Each arm of the drone plugs into a socket whose end is slit underneath. Design the piece that draws that end shut on the arm and also carries the latch lever.

The socket's end is an octagon 34 mm across its four flats and 36.5 mm across its four slanted faces, with a 3.2 mm slit along the bottom. The bore has 0.2 mm of play to close. Work from the arm's axis and the socket's mouth. The latch is 8 mm wide and turns on a 3 mm pin, 23.5 mm above the axis and 8 mm back from the mouth. It needs a floor 20 mm above the axis to rest on. A spring stands 18 mm behind the pin. There is a 3.2 mm hole in the socket's side, level with the axis and 8 mm back, to keep your piece in place when slack. The wall there is 1.9 mm thick, and the arm slides just inside it.

If the clamp is left loose, the latch must hold a 1.1 kg arm at 10 g, 110 N. Crews have one hex key. 400 a year.

I make it a split ring in 6061-T6, 16 mm long, milled from one end so that bore, lugs and latch ears come out of one profile.

The bore is 34.1 mm across and bears on the flats. It stands about 0.5 mm clear of the slanted faces. The ring is split at the bottom, over the socket's slit. An M4 screw crosses the two lugs 24.5 mm below the axis, clear in one and threaded in the other, so there is no nut to lose. On the lug's bare side, the screw's 7 mm head fouls the fillet between lug and ring by 0.1 mm, so its seat is spot-faced 8 mm across and 0.1 mm deep.

On top, two ears leave a slot of 8.4 mm for the lever, with its floor at 20 mm. The slot itself is milled from above, as the lever needs square corners at the floor. The pin's hole is reamed 0.03 mm under size to grip it. Each ear is 3.8 mm thick, so 110 N gives 110 / (2 × 3.8 × 3) = 5 MPa under the pin.

A thickened side takes an M3 screw, whose tip enters the socket's hole and keeps the slack ring from sliding off. With the clamp loose, it also passes the latch's 110 N to the socket. The screw is 5 mm long, so its tip goes 1.5 mm into the 1.9 mm wall and stays clear of the arm. It bears there at 110 / (3 × 1.5) = 24 MPa, which is little for aluminium.

The part in CadQuery (millimetres):

```python
"""Clamp collar. Draws the socket's snout shut and carries the latch; a key screw keeps it on the snout when it is slack. X runs along the arm's axis; x = 0 is the collar's middle, 8 mm back from the socket's mouth."""

import math
import cadquery as cq

CLEAR = {2.5: 2.9, 3: 3.4, 4: 4.5, 5: 5.5}  # clearance holes, ISO 273
ARM_FLATS = 30
ARM_CORNER = 7
SLEEVE_GROW = 2
SOCKET_SIZE = ARM_FLATS + 2 * SLEEVE_GROW
SLIT_W = 3.2
COLLAR_L, COLLAR_GROW, COLLAR_BOLT_Z, COLLAR_LUG, COLLAR_KEY_Y = 16, 5, -24.5, 8, 20.5
LATCH_Z = 23.5
LATCH_W = 8
LATCH_PIN = 3
PIN_GRIP = 0.03


def octagon(grow=0, slant=None):
    """The arm tube's outline, grown on every side, or on its flats and its slants apart."""
    h = ARM_FLATS / 2 + grow
    c = ARM_FLATS - ARM_CORNER + (grow if slant is None else slant) * math.sqrt(2) - h
    return [(h, -c), (h, c), (c, h), (-c, h), (-h, c), (-h, -c), (-c, -h), (c, -h)]


def rod_y(radius, length, y=0, z=0):
    """A cylinder that runs from y towards +Y, or towards -Y if its length is negative."""
    return cq.Workplane("XZ", origin=(0, y, z)).circle(radius).extrude(-length)


top, ear = ARM_FLATS / 2 + COLLAR_GROW, LATCH_W / 2 + 4
h = SOCKET_SIZE / 2 + 0.05
c = octagon(SLEEVE_GROW)[1][1] + 0.7

latch_ears = (
    cq.Workplane("XY")
    .box(COLLAR_L, 2 * ear, 11)
    .edges("|X")
    .fillet(2)
    .translate((0, 0, LATCH_Z - 2))
)
bolt_lugs = (
    cq.Workplane("XY")
    .box(COLLAR_L, 2 * COLLAR_LUG, 13)
    .edges("|X")
    .fillet(1.5)
    .translate((0, 0, COLLAR_BOLT_Z + 2))
)

# it bears on the four flats
bore = (
    cq.Workplane("YZ")
    .polyline([(h, -c), (h, c), (c, h), (-c, h), (-h, c), (-h, -c), (-c, -h), (c, -h)])
    .close()
    .extrude(COLLAR_L / 2, both=True)
    .edges("|X")
    .fillet(2.6)
)


def is_root(edge):
    """Where the ears and the lugs meet the ring's flats."""
    p = edge.Center()
    at_ear = abs(abs(p.y) - ear) < 0.1 and abs(p.z - top) < 0.1
    at_lug = abs(abs(p.y) - COLLAR_LUG) < 0.1 and abs(p.z + top) < 0.1
    return at_ear or at_lug


collar = (
    cq.Workplane("YZ")
    .polyline(octagon(COLLAR_GROW))
    .close()
    .extrude(COLLAR_L / 2, both=True)
    .union(cq.Workplane("XY").box(COLLAR_L, 2 * COLLAR_KEY_Y, 10))
    .union(latch_ears)
    .union(bolt_lugs)
    .edges("|X")
    .filter(is_root)
    .fillet(1.6)
    .cut(bore)
    .cut(cq.Workplane("XY").box(COLLAR_L, SLIT_W, top).translate((0, 0, -top)))
)

# latch slot and its pin
collar = collar.cut(
    cq.Workplane("XY", origin=(0, 0, top)).box(COLLAR_L, LATCH_W + 0.4, 10, centered=(True, True, False))
).cut(rod_y((LATCH_PIN - PIN_GRIP) / 2, 2 * ear, y=-ear, z=LATCH_Z))

# key screw
collar = collar.cut(rod_y(1.5, COLLAR_KEY_Y))

# clamp bolt
collar = (
    collar.cut(rod_y(CLEAR[4] / 2, COLLAR_LUG, z=COLLAR_BOLT_Z))
    .cut(rod_y(2, -COLLAR_LUG, z=COLLAR_BOLT_Z))
    # spot face, which clears the fillet from under the screw's head
    .cut(rod_y(4, 4, y=COLLAR_LUG - 0.1, z=COLLAR_BOLT_Z))
)

result = collar
```
